Two pumps and a suction filter hang under the spray tank of a drone and lift out with it. One part has to carry them and lead the liquid out of the tank.

Datum: centre of the tank's outlet on its flat underside; x across, y forward, z up.
- Tank: HDPE, 2.5 mm wall, outlet hole 20 mm. Its underside is flat to x = ±119 and from y = -28 to 32; beyond that it rises, at about 50° to the sides and 57° behind.
- Filter: its socket, 26.3 mm across, slides up over the outlet and is sealed by a 25 × 2 mm O-ring at z = -9.
- Pumps: in line along x, axis at y = -69, z = -17. Their end faces are at x = ±138, each with two M4 threads at (y, z) = (-84.1, -22.3) and (-53.9, -11.7).
- Each pump weighs about 0.4 kg, the filter 0.13 kg; rotor vibration throughout.
- No leak into the field; pesticide and fertiliser.
- 30,000 a year.

The safest joint under a tank of pesticide is a weld, and only HDPE welds to HDPE, so the cradle is moulded in that and needs no screws through the tank's wall.

A 3.5 mm plate, 278 × 58 mm, spreads the pumps' weight over the thin tank bottom. Its ends reach 20 mm past the flat, to the cheeks, which rise to z = 17 where the tank's bottom slopes away. Two ribs run along it to z = -9, because HDPE is soft and the pumps sit at its ends.

At the outlet a spigot 26 mm outside with a 20 mm bore reaches 16 mm down. It passes the O-ring by 7 mm, and its slight draft helps the filter slide on. A plain tip would be a sharp edge 25.7 mm across, which can cut the O-ring of 25 mm bore as the filter goes on, and a cut ring leaks. So the last 2 mm are a smooth lead-in at 20° to the axis, down to 24.3 mm.

A 4 mm cheek at each end reaches back beyond the plate to its pump's end face. The cheeks stand outside the pumps, so the screws go in from the open sides. Their 7.2 mm holes are drilled after moulding, because they lie across the mould's opening. Screws on bare HDPE, which creeps, would lose their grip, and the rotors' vibration could back them out and open a pump's seal. So each hole takes a flanged stainless sleeve, 7 mm outside, 4.3 mm inside and 3.3 mm long under a flange 10 mm wide and 1 mm thick. Draft leaves the cheek 3.8 mm thick at the upper holes and 3.5 mm at the lower, so each hole is spot-faced from outside, 11 mm wide, until 3.4 mm is left. The screw squeezes the plastic by 0.1 mm and then clamps metal against the pump. An M4 × 12 screw reaches 7.7 mm into the pump's thread.

The part in CadQuery (millimetres):

```python
"""Pump cradle."""

from math import radians, tan
import cadquery as cq

DRAFT = 1
SIDES = (1, -1)

CHEEK_DRAFT = 0.6
SLEEVE_HOLE, SLEEVE_SEAT, SLEEVE_GRIP = 7.2, 11, 3.4  # a flanged steel sleeve under each pump screw; the cheek is 0.1 mm thicker than the sleeve is long
OUTLET_D = 20
PUMP_AXIS, PUMP_X, CHEEK_X, CRADLE_T = (-69, -17), 78, 138, 3.5  # in the sump
PUMP_FEET = [(0, 16), (0, -16)]


def make_cheeks():
    """The drafted cheeks, trimmed to their outline."""
    y, z = PUMP_AXIS
    corners = [(34, 0, 0), (-20, 9, 0), (y + 8, 17, 6), (y - 18, 14, 6), (y - 29, 0, 0), (y - 27, z - 16, 6), (y - 10, z - 30, 6), (-35, z - 28, 10), (25, -12, 5)]
    outline = cq.Workplane("YZ").polyline([c[:2] for c in corners]).close().extrude(200, both=True)
    for cy, cz, radius in corners:
        if radius:
            outline = outline.edges(cq.selectors.NearestToPointSelector((0, cy, cz))).fillet(radius)

    cheeks = []
    for side in SIDES:
        base = cq.Workplane("XY", origin=(side * (CHEEK_X + 2), -35, 0))
        upper = base.rect(4, 150).extrude(18, taper=CHEEK_DRAFT)
        lower = base.rect(4, 150).extrude(-50, taper=CHEEK_DRAFT)
        cheeks.append(upper.union(lower).intersect(outline))
    return cheeks


def make_pump_cradle():
    """Welded under the tank: the outlet's spigot, and a cheek for each pump."""
    length = 2 * (CHEEK_X + 1)
    cradle = cq.Workplane("XY", origin=(0, -1, 0)).rect(length, 58).extrude(-CRADLE_T, taper=2)
    for cheek in make_cheeks():
        cradle = cradle.union(cheek)

    for rib in (-22, 20):
        cradle = cradle.union(
            cq.Workplane("XY", origin=(0, rib, -1)).rect(length, 2.6).extrude(-8, taper=DRAFT)
        )

    slope = tan(radians(0.6))
    r = OUTLET_D / 2 + 3
    tip = r - 13 * slope
    spigot = (
        cq.Workplane("XZ")
        .polyline([(0, -1), (r, -1), (tip, -14), (tip - 2 * tan(radians(20)), -16), (0, -16)])  # leads into the O-ring
        .close()
        .revolve(360, (0, 0), (0, 1))
    )
    bore = (
        cq.Workplane("XZ")
        .polyline([(0, 0), (OUTLET_D / 2, 0), (OUTLET_D / 2 - 17 * slope, -17), (0, -17)])
        .close()
        .revolve(360, (0, 0), (0, 1))
    )
    cradle = cradle.union(spigot).cut(bore)

    for side in SIDES:
        pump = cq.Plane((side * PUMP_X, *PUMP_AXIS), (0, -0.35, 1), (side, 0, 0))
        cradle = cradle.cut(
            cq.Workplane(pump)
            .workplane(offset=CHEEK_X - PUMP_X - 1)
            .pushPoints(PUMP_FEET)
            .circle(SLEEVE_HOLE / 2)
            .extrude(7)
        )
        for a, b in PUMP_FEET:
            inner = CHEEK_X - PUMP_X - pump.toWorldCoords((a, b, 0)).z * tan(radians(CHEEK_DRAFT))  # the cheek's drafted inner face
            cradle = cradle.cut(
                cq.Workplane(pump)
                .workplane(offset=inner + SLEEVE_GRIP)
                .moveTo(a, b)
                .circle(SLEEVE_SEAT / 2)
                .extrude(4)
            )
    return cradle


result = make_pump_cradle()
```
